This piece closes the stern of a floating pool robot above the water, gives a hand a hold there for half the loaded robot's weight (42 N upward), and lets the user reach a switch and a charging socket behind it. Measured from the centreline, from the top of the stern's floor plate and from the plate's two screws at x = ±97.5, which come from below, the hull's top has its underside 79 mm up, with screw holes at x = ±114 and 13.5 mm ahead; the hull's opening narrows from 248.8 mm at the plate to 246.9 mm under that top, a switch knob of 14 x 6 mm travels 12 mm sideways about x = 57 at 27.5 mm up, and a USB-C socket has its mouth at x = -57, at the same height and 22 mm aft, for plugs with a 12.35 x 6.5 mm body. Between x = ±109 the hull's top is cut away up to 28.5 mm ahead of the plate's screws, and the deck's underside lies 104 mm up at the middle and lower at the sides. The plate ends 22.5 mm aft of its screws, by which its aft end hangs from this piece; the floats' tops lie 0.5 mm below the plate's top, 235 mm apart. It stands in sun and pool water; the yearly need is 20,000.

The fascia is a 2.5 mm ASA shell, injection moulded and pulled aft, so the face, the hand's pocket and both windows come from the main pull. Only the vertical screw holes and the hollows under the feet need slides, from above and below.

The pocket is 198 mm wide and 33 to 45 mm deep at the middle, with a rounded rim for the fingers. Two lugs reach forward under the hull's top. A lift presses them up against it, 21 N each, so their screws bear none of it; at rest those screws carry this piece and the floor plate's aft end, which hangs from the feet. Two feet stand on the floor plate and take its screws in 2.4 mm pilots.

The switch's slot is 28 x 7 mm: 14 of knob and 12 of travel leave 1 mm at each end. The charging window is 17 x 9 mm, which lets the plug's body enter and reach the recessed socket. A flat seat of 30.4 x 11.4 mm round it takes a sealing cap, with a 2.4 mm hole for the cap's anchor.

The part in CadQuery (millimetres):

```python
"""Stern fascia.

x runs to starboard, y to the bow, z up from the robot's keels: the floor plate's top lies at z = 70.5, and its two screws at y = -271.
"""

import math
import cadquery as cq

WALL = 2.5
GAP = 0.3
DRAFT, RIB_DRAFT, PIN_DRAFT = 1, 0.7, 0.6
PILOT = 2.4
PILOT_DEEP = 21
CLEAR = 3.3
BOSS = 6.2
CHANNEL = 118  # half the room between the floats, at the keels
SEAM_LOW = 70  # the seam between hull and floats, at stern and bow
HULL_TOP = 152
NOTCH_X = 109
LUG_SCREW = (114, -257.5)  # through fascia and hull into the deck
TRIM = [(119, 173), (140, 165), (160, 150), (172, 138), (186, 119)]  # x, z: the deck's sloping sides
PANEL_X = 105.5
PANEL_Y = (-227, 175)
PANEL_Z = (181, 167)
ARCH_Y, ARCH_TOP, ARCH_EDGE, NOSE_TOP, STERN_TOP = 184, 190, 176.5, 184.5, 175.5
LID_AFT = -238
FASCIA_X, FASCIA_LIP = 123.5, 63
FASCIA = [(60, -298.5, -296.5), (80, -299, -297.5), (100, -297.5, -296.5), (120, -292, -293.5), (140, -285.5, -289.5), (160, -279.5, -286), (180, -274, -283)]  # z, y in the middle, y at the sides
STERN_GRIP = [[(0, 123), (91, 123)], [(91, 123), (99, 129), (95, 139)], [(95, 139), (55, 154), (0, 160)]]  # x, z
STERN_GRIP_END, GRIP_BLEND, SLOT_BLEND = -246, 2.5, 0.8
BAND_Z, BAND_DEEP = (166, 157), 0.5  # the band under the deck's edge: its foot in the middle and at the sides
CONTROL_X, CONTROL_Z = 57, 98  # the slider to starboard, the charging port to port
SLIDER_SLOT = (28, 7)
PORT, PORT_FACE, PLUG_CAP = (17, 9, 3), -298.4, (30, 11)  # the window takes a USB-C plug's 12.35 x 6.5 overmould
TETHER_X, TETHER_D = -12.2, 2.4  # the cap's anchor
PLATE_Z = 68
PLATE_TOP = PLATE_Z + WALL
AFT_SCREW = (97.5, -271)


def slope(degrees):
    return math.tan(math.radians(degrees))


def between(rows, t):
    """The row at t, on curves that pass through the rows and never overshoot them."""
    k = max(0, min(len(rows) - 2, sum(r[0] <= t for r in rows) - 1))
    rate = lambda i, c: (rows[i + 1][c] - rows[i][c]) / (rows[i + 1][0] - rows[i][0])
    h, out = rows[k + 1][0] - rows[k][0], []
    s = (t - rows[k][0]) / h
    for c in range(1, len(rows[0])):
        r = [rate(max(0, min(len(rows) - 2, i)), c) for i in (k - 1, k, k + 1)]
        p, q = (2 * a * b / (a + b) if a * b > 0 else 0 for a, b in zip(r, r[1:]))
        out.append((1 + 2 * s) * (1 - s) ** 2 * rows[k][c] + s * (1 - s) ** 2 * h * p + s * s * (3 - 2 * s) * rows[k + 1][c] + s * s * (s - 1) * h * q)
    return out


def steps(first, last, count):
    return [first + (last - first) * k / count for k in range(count + 1)]


def polygon(points):
    return [[a, b] for a, b in zip(points, points[1:] + points[:1])]


def closed(runs):
    """The runs, with a line across each gap between them."""
    return [r for a, b in zip(runs, runs[1:] + runs[:1]) for r in ([a] if a[-1] == b[0] else [a, [a[-1], b[0]]]) if len(r) > 1]


def both_sides(half):
    """The closed outline of which half is the side at +x."""
    runs = half + [[(-x, y) for x, y in run[::-1]] for run in half[::-1]]
    for k in (len(half) - 1, -1):
        a, b = runs[k], runs[k + 1]
        if a[-1][0] == 0:
            runs[k], runs[k + 1] = ([a[0], b[-1]] if len(a) == 2 else a + b[1:]), None
    return closed([run for run in runs if run])


def rounded(x0, x1, y0, y1, r=0.0):
    """A rectangle with round corners; r of half its width makes a slot."""
    if not r:
        return polygon([(x0, y0), (x1, y0), (x1, y1), (x0, y1)])
    centres = [(x1 - r, y0 + r), (x1 - r, y1 - r), (x0 + r, y1 - r), (x0 + r, y0 + r)]
    on = lambda c, a: (round(c[0] + r * math.cos(math.radians(a)), 9), round(c[1] + r * math.sin(math.radians(a)), 9))
    return closed([[on(c, 90 * k + a) for a in (-90, -45, 0)] for k, c in enumerate(centres)])


def oblong(x, y, length, width):
    return rounded(x - length / 2, x + length / 2, y - width / 2, y + width / 2, min(length, width) / 2)


def edge(run):
    """A line through two points, an arc through three, a spline through more."""
    if len(run) == 2:
        return cq.Edge.makeLine(*run)
    return cq.Edge.makeThreePointArc(*run) if len(run) == 3 else cq.Edge.makeSpline(run)


def tangents(run):
    """The edge's directions at the points of its run."""
    curve = edge(run)
    if len(run) > 3:
        params = [0.0]  # a spline's parameter grows with the chords between its points
        for a, b in zip(run, run[1:]):
            params.append(params[-1] + (b - a).Length)
        return [curve.tangentAt(t, mode="parameter") for t in params]
    first, last = curve.tangentAt(0), curve.tangentAt(1)
    if len(run) == 2:
        return [first, last]
    chord = (run[1] - run[0]).normalized()
    return [first, chord * (2 * chord.dot(first)) - first, last]


def wire(runs, plane, inset=0.0):
    """The outline, counter-clockwise on the plane, moved inward by inset."""
    runs = moved = [[cq.Vector(p) for p in run] for run in runs]
    if inset:
        normals = [[cq.Vector(-t.y, t.x, 0) for t in tangents(run)] for run in runs]
        moved = [[p + n * inset for p, n in zip(run, ns)] for run, ns in zip(runs, normals)]
        for k, run in enumerate(runs):
            a, b = normals[k - 1][-1], normals[k][0]
            moved[k - 1][-1] = moved[k][0] = run[0] + (a + b) * (inset / (1 + a.dot(b)))
    return cq.Wire.assembleEdges([edge([plane.toWorldCoords(p) for p in run]) for run in moved])


def level(z):
    return cq.Plane.named("XY", (0, 0, z))


def station(y):
    return cq.Plane.named("XZ", (0, y, 0))


def prism(runs, start, end, draft=0.0, inset=0.0, on=level):
    """The outline drawn from start to end, narrowing by the draft."""
    first = wire(runs, on(start), inset)
    if not draft:
        return cq.Solid.extrudeLinear(first, [], on(end).origin - on(start).origin)
    return cq.Solid.makeLoft([first, wire(runs, on(end), inset + abs(end - start) * slope(draft))], True)


def block(x0, x1, y0, y1, z0, z1):
    return cq.Solid.makeBox(abs(x1 - x0), abs(y1 - y0), abs(z1 - z0), cq.Vector(min(x0, x1), min(y0, y1), min(z0, z1)))


def rod(u, v, start, end, d, draft=0.0, on=level):
    """A round post, d across at start, narrowing by the draft."""
    base, way = on(start).toWorldCoords((u, v)), on(end).origin - on(start).origin
    high = abs(end - start)
    return cq.Solid.makeCone(d / 2, d / 2 - high * slope(draft), high, base, way) if draft else cq.Solid.makeCylinder(d / 2, high, base, way)


def pilot(x, y, mouth, end):
    """A screw's pilot hole, with a lead-in."""
    to = lambda depth: mouth + math.copysign(min(depth, abs(end - mouth)), end - mouth)
    return rod(x, y, mouth, to(PILOT_DEEP), PILOT, PIN_DRAFT).fuse(rod(x, y, mouth, to(0.6), PILOT + 0.8, 40))


def to_port(shape):
    return shape.mirror("YZ")


def pair(*shapes):
    return [s for shape in shapes for s in (shape, to_port(shape))]


def deck_top(inset=0.0):
    """All that lies under the top of deck and lid: flat at the stern, sunk along the panel, arched at the bow."""
    def at(y, middle, edge, ridge=PANEL_X + 0.5):
        crown = [(ridge * u, middle - (middle - edge) * u * u) for u in (1, 0.5, 0, -0.5, -1)]
        runs = [[(TRIM[-1][0], 90)], TRIM[::-1], crown, [(-x, z) for x, z in TRIM], [(-TRIM[-1][0], 90)]]
        return wire(closed(runs), station(y), inset)
    aft, fore = PANEL_Z
    return cq.Solid.makeLoft([at(-290, STERN_TOP, STERN_TOP - 1.5, 116), at(LID_AFT + 2, aft, aft), at(PANEL_Y[0] - 1, aft, aft),
                              at(PANEL_Y[1] + 0.5 + 0.7 * inset, fore, fore), at(ARCH_Y + 0.7 * inset, ARCH_TOP, ARCH_EDGE), at(312, NOSE_TOP, ARCH_EDGE - 1.5)], True)


def fascia_body(inset=0.0):
    """All that lies ahead of the stern face."""
    def at(z, middle, side):
        curve = [(130 * u, middle + (side - middle) * u * u + inset) for u in (-1, -0.5, 0, 0.5, 1)]
        return wire(closed([curve, [(130, -225)], [(-130, -225)]]), level(z))
    return cq.Solid.makeLoft([at(*row) for row in FASCIA])


def fascia_x(z):
    return FASCIA_X - (z - 120) * slope(RIB_DRAFT)


def stern_grip(grow=0.0):
    return prism(both_sides(STERN_GRIP), -302, STERN_GRIP_END + grow, 1.5, -grow, station)


def fascia_blend(runs, r, inset=0.0):
    """Rounds the rim of an opening in the stern face."""
    def on_face(p, deep):
        middle, side = between(FASCIA, p.z)
        return cq.Vector(p.x, middle + (side - middle) * (p.x / 130) ** 2 + deep, p.z)

    def at(grow, y=None, deep=0.0):
        edges = wire(runs, station(y or 0), inset - grow).Edges()
        return cq.Wire.assembleEdges([cq.Edge.makeSpline([p if y else on_face(p, deep) for p in e.positions(steps(0, 1, 8))]) for e in edges])
    turns = [(r * (1 - math.sin(a)), r * (1 - math.cos(a))) for a in map(math.radians, (30, 55))]
    return cq.Solid.makeLoft([at(r, -305), at(r, deep=-0.3), *(at(grow, deep=deep) for grow, deep in turns), at(-0.4, deep=r + 0.5), at(-0.5, -270)], True)


def port_outline(x=0, y=0):
    length, width, r = PORT
    return rounded(x - length / 2, x + length / 2, y - width / 2, y + width / 2, r)


under, (x, y), (ax, ay) = HULL_TOP - WALL, LUG_SCREW, AFT_SCREW
face = both_sides([[(0, FASCIA_LIP), (CHANNEL - 6, FASCIA_LIP)], [(CHANNEL - 6, FASCIA_LIP), (CHANNEL - 1, SEAM_LOW + GAP)], [(fascia_x(SEAM_LOW), SEAM_LOW + GAP), (fascia_x(179), 179)]])
band = closed([[(-128, BAND_Z[1]), (0, BAND_Z[0]), (128, BAND_Z[1])], [(128, 178)], [(-128, 178)]])
lug_section = polygon([(NOTCH_X + 1, under - WALL), (x + 4, under - WALL), (x + 4, under - 13), (x + 6.5, under - 13), (x + 6.5, under), (NOTCH_X + 1, under)])
lug = prism(lug_section, y + 5, -300, -RIB_DRAFT, 0.25, station).intersect(block(100, 130, -310, -240, 100, under + 0.5))
foot = prism(rounded(ax - BOSS / 2, ax + BOSS / 2, PLATE_Z, PLATE_TOP + 9.5), ay + BOSS / 2, -300, -RIB_DRAFT, on=station).intersect(block(0, 130, -310, -240, PLATE_TOP, 100))

openings = [stern_grip(), prism(oblong(CONTROL_X, CONTROL_Z, *SLIDER_SLOT), -305, -290, on=station), prism(port_outline(-CONTROL_X, CONTROL_Z), PORT_FACE + 6, PORT_FACE, -DRAFT, 0.1, station),
            rod(TETHER_X - CONTROL_X, CONTROL_Z, PORT_FACE, PORT_FACE + 6, TETHER_D, on=station)]
blends = [fascia_blend(both_sides(STERN_GRIP), GRIP_BLEND, 0.4), fascia_blend(oblong(CONTROL_X, CONTROL_Z, *SLIDER_SLOT), SLOT_BLEND)]
screws = pair(rod(x, y, under - WALL - 1, under + 1, CLEAR), pilot(ax, ay, PLATE_TOP, PLATE_TOP + 11),
              prism(rounded(ax - 1.3, ax + 1.3, -293.5, ay - 3.2), PLATE_TOP - 1, PLATE_TOP + 7.8, DRAFT))

result = (
    cq.Workplane(obj=fascia_body())
    .intersect(cq.Workplane(obj=prism(face, -305, -230, on=station)))
    .cut(cq.Workplane(obj=fascia_body(WALL).cut(stern_grip(WALL), *pair(lug, foot))))
    .cut(cq.Workplane(obj=block(-140, 140, -289, -230, 165, 190).cut(deck_top(WALL + GAP))))
    .union(cq.Workplane(obj=prism(oblong(-CONTROL_X, CONTROL_Z, *PLUG_CAP), PORT_FACE, PORT_FACE + 2.4, -10, -0.2, station)))  # the cap's seat
    .cut(cq.Workplane(obj=cq.Compound.makeCompound(openings)))
    .cut(cq.Workplane(obj=cq.Compound.makeCompound(blends)))
    .cut(cq.Workplane(obj=prism(band, -305, -265, on=station).cut(fascia_body(BAND_DEEP))))
    .cut(cq.Workplane(obj=cq.Compound.makeCompound(screws)))
)
```
